- One pole of a soft finger's drive: a conducting layer on one face of a folded film strip with 22 oil pouches.
- Datum: the finger's backbone mid-plane; x outward along each pouch, y across.
- Pouches: welded outline from x = 4 to 26.5 and 23 mm wide, corners R2. About 11 mm at the outer end must stay bare for the oil.
- Film: 30 µm in all between this pole and the other, at up to 7 kV.
- The other pole, on the opposite face, crosses welds and folds from x = 9.5 to 13.5. The poles must not face each other there.
- Folds: on alternate sides, from y = 13.2 or -13.2. Each is two quarter turns of 0.75 mm radius with a flat web of about 1 mm between them, as the pouches follow each other at 2.5 mm pitch along the backbone.
- Supply: a 2.5 mm wide contact on the first pouch, 0.5 mA or less.
- The layer bends with the film at every stroke.
- Quantity: 20 a year.

It has to flex with 30 µm film, so the layer itself is only 15 µm: carbon ink with a polyester binder, printed in one length straight on the flat strip, so that no adhesive adds to the film between the poles. One unbroken piece needs no joints between its 22 pads.

Each pad is 10.5 × 21 mm, from x = 5 to 15.5. It stays 1 mm inside the welds on three sides and leaves 11 mm of pouch bare for the oil. Its corners are R1, which follows the welds' R2 at that distance.

A track 2.5 mm wide links the pads along x = 5 to 7.5. That keeps it 2 mm to the side of the other pole's track where both cross the welds and folds, so the poles never face each other there. It matches the contact's width. At the first and last pouch the track stops instead of running on round the outer fold.

The part in CadQuery (millimetres):

```python
"""Outer electrode. The red pole. Its contact lies on the first pouch."""

import math
import cadquery as cq

STRIP_W = 2.5
ROOT_FREE = 1.3
POUCHES, POUCH_PITCH = 22, 2.5
ROOT_LEAN, FINGER_BEND = -2.25, 15  # degrees inward; the finger is drawn closed on a berry
FILM_T = 0.015
FOLD_Y, FOLD_R = 13.2, 0.75  # a fold is two quarter turns and a web, which widens outward with the finger's bow
WELD_X, WELD_W, WELD_R = (4, 26.5), 23, 2
OIL_X = (14, WELD_X[1])
ZIP_ANGLE = 25
ZIP_R = 0.1
INK_T = 0.015
INK_MARGIN = 1  # inside the welds
ELECTRODE_X, ELECTRODE_W = (WELD_X[0] + INK_MARGIN, 15.5), WELD_W - 2 * INK_MARGIN
OUTER_TRACK = (ELECTRODE_X[0], ELECTRODE_X[0] + STRIP_W)
BEND_R = POUCHES * POUCH_PITCH / math.radians(FINGER_BEND)
ZIP_X = OIL_X[0] - ZIP_R * math.tan(math.radians(ZIP_ANGLE / 2))


def station(s):
    """The backbone's cross-section s pouches from the root; z points to the root."""
    return (
        cq.Location((0, 0, -ROOT_FREE))
        * cq.Location((0, 0, 0), (0, 1, 0), ROOT_LEAN)
        * cq.Location((-BEND_R, 0, 0))
        * cq.Location((0, 0, 0), (0, 1, 0), FINGER_BEND * s / POUCHES)
        * cq.Location((BEND_R, 0, 0))
    )


def side_view(place, x, z=0):
    point = (place * cq.Location((x, 0, z))).toTuple()[0]
    return point[0], point[2]


LEAVES = [k + 0.5 for k in range(POUCHES)]


def fold_side(s):
    """The side of the fold that follows the leaf at s."""
    return 1 if s % 2 == 0.5 else -1


def fold(s0, s1, depth, way):
    """Half a turn from the leaf at s0, where the ink lies on the upper (way = 1) or lower face, to the leaf at s1."""
    side, lift = fold_side(s0), way * (FILM_T + INK_T / 2)
    web = (
        cq.Workplane("XZ", origin=(0, side * (FOLD_Y + FOLD_R + lift), 0))
        .polyline(
            [side_view(station(s0), x, -FOLD_R) for x in depth[::-1]]
            + [side_view(station(s1), x, FOLD_R) for x in depth]
        )
        .close()
        .extrude(INK_T / 2, both=True)
    )
    parts = [web.val()]
    for s, turn in ((s0, 1), (s1, -1)):
        quarter = (
            cq.Workplane("XZ", origin=(0, side * FOLD_Y, 0))
            .moveTo(sum(depth) / 2, turn * lift)
            .rect(depth[1] - depth[0], INK_T)
            .revolve(90, (0, -turn * FOLD_R), (-side * turn, -turn * FOLD_R))
        )
        parts.append(quarter.val().moved(station(s)))
    return parts


def ink_leaf(track, way, open_end):
    """The ink on the upper (way = 1) or lower face of one leaf; its outer edge rises with the film where that is not yet zipped."""
    angle = math.radians(ZIP_ANGLE)
    allowance = ZIP_R * angle
    edge = ELECTRODE_X[1] - ZIP_X - allowance
    outer_r, inner_r = ZIP_R + INK_T / 2, ZIP_R - INK_T / 2
    ink = (
        cq.Workplane("XZ")
        .moveTo(ELECTRODE_X[0], FILM_T)
        .lineTo(ZIP_X, FILM_T)
        .tangentArcPoint((outer_r * math.sin(angle), outer_r * (1 - math.cos(angle))))
        .polarLine(edge, ZIP_ANGLE)
        .polarLine(INK_T, ZIP_ANGLE + 90)
        .polarLine(edge, ZIP_ANGLE + 180)
        .tangentArcPoint((-inner_r * math.sin(angle), -inner_r * (1 - math.cos(angle))))
        .lineTo(ELECTRODE_X[0], FILM_T + INK_T)
        .close()
        .extrude(ELECTRODE_W / 2, both=True)
        .faces(">X").edges("not |Y").fillet(WELD_R - INK_MARGIN)
    )
    if open_end:
        ink = ink.faces("<X").edges("<Y").fillet(WELD_R - INK_MARGIN)

    # The track runs to both folds, or with an open end to one
    y0 = 0 if open_end else -FOLD_Y
    ink = ink.union(
        cq.Workplane("XY", origin=(track[0], y0, FILM_T))
        .box(track[1] - track[0], FOLD_Y - y0, INK_T, centered=False)
    )
    return ink if way == 1 else ink.mirror("XY")


track = OUTER_TRACK
way = 1
open_ends = (LEAVES[0], LEAVES[-1])

ways = [way * fold_side(s) for s in LEAVES]
ink = [ink_leaf(track, w, s in open_ends).val().moved(station(s)) for s, w in zip(LEAVES, ways)]
for s, w in zip(LEAVES[:-1], ways):
    ink += fold(s, s + 1, track, w)

result = cq.Workplane(obj=ink[0].fuse(*ink[1:]).clean())
```
